The rear part of a rotorcraft's steering vane is trimmed by hand, up to 20° each way, and must then stay put in the downwash, which presses on it with about 0.4 N. It turns on a 2 mm pin between ribs 121 mm apart; at each end of the pin sits a rubber sleeve, 4 mm outside and 6 mm long, 0.3 mm from the rib. The fixed part of the vane reaches 57.5 mm ahead of the pin, and this part should make up nearly four tenths of the whole chord; one a year, used indoors.

It needs a hinge with steady friction and no loose parts. I let the sheet itself grip the rubber. Phosphor bronze is springy enough to keep its squeeze, and at 0.3 mm it bends easily to a small radius.

The blank is cut flat, 120.4 mm long, which leaves 0.3 mm at each rib. The blade reaches 35.5 mm behind the pin: 35.5 / 93 = 38% of the chord.

At each end a knuckle 6 mm wide curls through 250° to an inside diameter of 3.6 mm, so it squeezes the 4 mm sleeve by 0.4 mm. The opening that remains between the curl's edge and the blade is about 2.4 mm wide, too narrow for the sleeve to slip out. Between the knuckles the front edge is cut back by 1 mm. The air's moment is about 0.4 N x 18 mm = 7 N mm; whether the grip holds that is for a bench test.

The model, in OpenSCAD:

```openscad
// Flap.
// The blade runs toward -x with one face on z = 0; the hinge pin's axis lies along y at z = 2.1.
// Two knuckles squeeze rubber sleeves on the pin, so that it stays set.

$fn = 96;

VANE_SPAN = 124;
VANE_CHORD = 93;
VANE_NOSE = 22;
RIB_T = 1.5;
CORE_L = VANE_SPAN - 2 * RIB_T;
HINGE_AT = 35.5;
FLAP_T = 0.3;
FLAP_GAP = 0.3;
FLAP_GRIP = 0.4;
FLAP_CURL = 250;
KNUCKLE_W = 6;
KNUCKLE_RELIEF = 1;
FLAP_SLEEVE_D = 4;
FLAP_R = (FLAP_SLEEVE_D - FLAP_GRIP) / 2;
FLAP_W = VANE_CHORD - VANE_NOSE - HINGE_AT;
FLAP_L = CORE_L - 2 * FLAP_GAP;

// Points on an arc about the hinge pin, from its lowest point through the given angle.
function curl(r, angle, n) =
    [for (i = [0 : n]) let (a = -90 + angle * i / n)
        [r * cos(a), FLAP_R + FLAP_T + r * sin(a)]];

// The section of a knuckle: a flat tail that laps into the blade, then the curl.
module bent_strip(t, r, angle, tail) {
    n = ceil($fn * angle / 360);
    inner = curl(r, angle, n);
    polygon(concat(
        [[-tail, 0]],
        curl(r + t, angle, n),
        [for (i = [n : -1 : 0]) inner[i]],
        [[-tail, t]]
    ));
}

module flap() {
    // blade, set back from the hinge by the relief between the knuckles
    translate([-FLAP_W, -FLAP_L / 2, 0])
        cube([FLAP_W - KNUCKLE_RELIEF, FLAP_L, FLAP_T]);

    for (s = [1, -1])
        translate([0, s * (FLAP_L - KNUCKLE_W) / 2, 0])
            rotate([90, 0, 0])
                linear_extrude(KNUCKLE_W, center = true)
                    bent_strip(FLAP_T, FLAP_R, FLAP_CURL, 2 * KNUCKLE_RELIEF);
}

flap();
```
